This shaft joins the turning pad frame of a glass lifter to its fixed housing, and air is drawn through it. Datum is the rear face of the frame's 20 mm hub plate; distances run forward from there.

The plate has an 80 mm bore and eight M10 threads on a 52 mm radius. A seal runs on 80 mm diameter from 36 to 49 mm. Two tapered bearings of 70 mm bore and 24 mm width sit at 51.3 to 75.3 and 239.3 to 263.3 mm. An M48 × 2 nut, 20 mm long, bears on the front one; a 4 mm dog in it, at 30 mm radius and 3 mm long, must lock it in fine steps from either of two opposite holes. Both ends take a G 3/8 fitting.

The pane pulls down with 12.5 kN, 160 mm behind the datum, and the frame with 2 kN, 60 mm behind it. Thirty a year, used outdoors.

The worst section is the shoulder at the rear bearing. The moment there is 12.5 × 211 + 2 × 111 = 2,860 N·m, which gives 85 MPa on 70 mm diameter with a 15.3 mm bore. A square corner would set no limit to the local peak. Steel alone doesn't cure that, and a wheel can't grind the seat into a square corner. So this corner has a 1.5 mm radius: it clears the bearing's own 2 mm corner and holds the peak to about 2.3 × 85 = 200 MPa. That comes back with every pane, so I use 42CrMo4.

It is turned from bar. A flange of 125 × 16 mm sits behind the plate, so a pull toward the glass presses the plate on the flange; the bending still loads the eight screws. A 79.96 mm pilot fills the plate's bore and carries on as the seal's track. Between the bearing seats the shaft drops to 67 mm, so each bearing seat to be ground is only 30 mm long, and both are done in one holding.

The front shoulder stops 1 mm short of the nut, which therefore presses on the bearing. Fifteen holes in that shoulder, with the nut's two, give thirty settings a turn, or 0.07 mm each. The air bore is drilled from both ends and tapped 16 mm deep.

The part in CadQuery (millimetres):

```python
"""Spindle. Hollow: the vacuum line runs through it. The dog of the nut's locking screw stands in one of the holes in its shoulder."""

import cadquery as cq

G_3_8 = (16.66, 1.337)
PAD_T = 28
PLATE_T = 6
SHOULDER_L = 12.7
FLOAT = SHOULDER_L - PLATE_T
ARM = 50.8
Y_PAD_PLATE = -PAD_T - FLOAT
Y_ARM_BACK = Y_PAD_PLATE - PLATE_T
Y_ARM_FRONT = Y_ARM_BACK - ARM
Y_MOUNT = Y_ARM_FRONT - PLATE_T
Y_BACK = Y_MOUNT - PLATE_T
RAIL = 76.2
Y_FRONT = Y_BACK - RAIL
HUB_PLATE_T = 20
HOUSING_L = 246
Y_HOUSING = -194
BEARING_BORE = 70
BEARING_INSET = 17
SEAL_BORE = 80
SPINDLE_FLANGE_D, SPINDLE_FLANGE_T, SPINDLE_SCREW_R, SPINDLE_SCREWS = 125, 16, 52, 8
SPINDLE_THREAD, NUT_L, NUT_HOLE_R = (48, 2), 20, 30
LOCK_HOLES = 15
LOCK_DOG = (4, 3)
Y_SPINDLE = Y_FRONT + HUB_PLATE_T + SPINDLE_FLANGE_T
Y_NUT = Y_HOUSING - HOUSING_L + BEARING_INSET
SPINDLE_SHOULDER = Y_SPINDLE - Y_HOUSING + BEARING_INSET
SPINDLE_SEAT_END = Y_SPINDLE - Y_NUT - 1
SPINDLE_L = Y_SPINDLE - Y_NUT + NUT_L
SPINDLE_SEAT_L, SPINDLE_WAIST_D, SPINDLE_RELIEF = 30, 67, (45, 5)
SPINDLE_FILLET = 1.5  # at the rear bearing's shoulder; the bearing's own 2 mm corner clears it


def spin(outline):
    """A body of revolution about z from (radius, height) corners."""
    return cq.Workplane("XZ").polyline(outline).close().revolve(360, (0, 0, 0), (0, 1, 0))


def spindle_outline():
    """The outside, from the flange's rear face to the nose, as (radius, height)."""
    flange, pilot, seat, waist, nose = (d / 2 for d in (SPINDLE_FLANGE_D, SEAL_BORE - 0.04, BEARING_BORE, SPINDLE_WAIST_D, SPINDLE_THREAD[0]))
    relief, rear, front = SPINDLE_RELIEF[0] / 2, SPINDLE_SHOULDER + SPINDLE_SEAT_L, SPINDLE_SEAT_END - SPINDLE_SEAT_L
    return [(flange - 1, 0), (flange, 1), (flange, SPINDLE_FLANGE_T), (pilot, SPINDLE_FLANGE_T), (pilot, SPINDLE_SHOULDER - 2), (pilot - 1, SPINDLE_SHOULDER),
            (seat, SPINDLE_SHOULDER), (seat, rear), (waist, rear + 4), (waist, front - 4), (seat, front), (seat, SPINDLE_SEAT_END - 1), (seat - 1, SPINDLE_SEAT_END),
            (relief, SPINDLE_SEAT_END), (relief, SPINDLE_SEAT_END + SPINDLE_RELIEF[1]), (nose, SPINDLE_SEAT_END + SPINDLE_RELIEF[1]), (nose, SPINDLE_L - 1.5), (nose - 1.5, SPINDLE_L)]


body = spin([(0, 0), *spindle_outline(), (0, SPINDLE_L)])
body = (
    body.edges("%CIRCLE")
    .filter(lambda e: abs(e.radius() - BEARING_BORE / 2) < 0.01 and abs(e.Center().z - SPINDLE_SHOULDER) < 0.01)
    .fillet(SPINDLE_FILLET)
)

# The vacuum line, tapped at both ends
port_d, port_thread_l = round(G_3_8[0] - G_3_8[1], 1), 16
line = cq.Workplane("XY").workplane(offset=-1).circle(port_d / 2).extrude(SPINDLE_L + 2)
rear_port = cq.Workplane("XY").workplane(offset=-1).circle(G_3_8[0] / 2).extrude(port_thread_l + 1)
nose_port = cq.Workplane("XY").workplane(offset=SPINDLE_L - port_thread_l).circle(G_3_8[0] / 2).extrude(port_thread_l + 1)

# Screw holes in the flange
screws = (
    cq.Workplane("XY")
    .workplane(offset=-1)
    .polarArray(SPINDLE_SCREW_R, 180 / SPINDLE_SCREWS, 360, SPINDLE_SCREWS)
    .circle(11 / 2)
    .extrude(SPINDLE_FLANGE_T + 1)
)

# Blind holes for the locking screw's dog, with the drill's point
lock_d, lock_depth = LOCK_DOG[0] + 0.5, LOCK_DOG[1] + 1
lock_drill = spin([(0, 1), (lock_d / 2, 1), (lock_d / 2, -lock_depth), (0, -lock_depth - 0.3 * lock_d)]).val()
locks = (
    cq.Workplane("XY", origin=(0, 0, SPINDLE_SEAT_END))
    .polarArray(NUT_HOLE_R, 90, 360, LOCK_HOLES)
    .eachpoint(lambda loc: lock_drill.moved(loc), useLocalCoordinates=True)
)

result = body.cut(line).cut(rear_port).cut(nose_port).cut(screws).cut(locks)
```
